- Stiffens the cargo lid of a delivery robot from below, so that nobody can bend a corner up and reach in.
- Datum: the middle of the bin's square opening, on the lid plate's flat underside.
- The lid plate is 1.5 mm aluminium, about 465 mm square. It is hinged along one side, 232 mm from the datum. A single bolt holds it at the front edge, 143 mm toward the other side.
- A foam gasket under the plate leaves 430 × 430 mm free inside it.
- A food tub stands below: its rim is 8 mm under the plate, and it is 421 mm wide inside. Depth costs cargo room.
- Load: 300 N upward at the corner furthest from hinge and bolt.
- Damp, -20 to 40 °C. 200 a year.

Held at the hinge and one bolt, the lid twists when a free corner is pulled. A flat 1.5 mm plate resists that poorly: its torsion constant is 465 × 1.5³ / 3 = 520 mm⁴. A shallow pan bonded under it makes a closed box, 4A² / Σ(s/t), of about 180,000 mm⁴, some 350 times as much. The corner should then lift about 7 mm under 300 N, to be tested.

Most of the gain comes from the enclosed area, so 1 mm sheet and 14 mm of depth are enough. The pan dips only 6 mm below the tub's rim.

It measures 394 × 398 mm, which clears the tub's 421 mm. The 10 mm flanges that take the glue bring it to 414 × 418 mm, inside the gasket's 430 mm.

It is the same aluminium as the plate, so heat doesn't strain the bond. Laser-cut and folded, it needs no tool of its own.

The part in CadQuery (millimetres):

```python
"""Lid pan. With it, 300 N at the corner furthest from hinge and bolt should lift that corner about 7 mm.

The origin is the middle of the pan's lowest face, 14 mm below the datum; z points up to the lid plate, y to the hinge.
"""

import cadquery as cq

PAN, PAN_H, PAN_T, PAN_FLANGE = (394, 398), 14, 1, 10  # bonded under the plate, it makes the lid a closed box

rim = PAN_H - PAN_T


def bent(plane, width, length, t=PAN_T):
    """Flanged channel of bent sheet, width over its walls: the inside radius is t."""
    wall = width / 2
    return (
        cq.Workplane(plane)
        .lineTo(wall - 2 * t, 0)
        .tangentArcPoint((wall, 2 * t), relative=False)
        .lineTo(wall, rim - t)
        .tangentArcPoint((wall + t, rim), relative=False)
        .lineTo(wall + PAN_FLANGE, rim)
        .lineTo(wall + PAN_FLANGE, rim + t)
        .lineTo(wall + t, rim + t)
        .tangentArcPoint((wall - t, rim - t), relative=False)
        .lineTo(wall - t, 2 * t)
        .tangentArcPoint((wall - 2 * t, t), relative=False)
        .lineTo(0, t)
        .mirrorY()
        .extrude(length / 2 - 2 * t, both=True)
    )


pan = bent("XZ", *PAN).union(bent("YZ", *PAN[::-1]))

result = pan
```
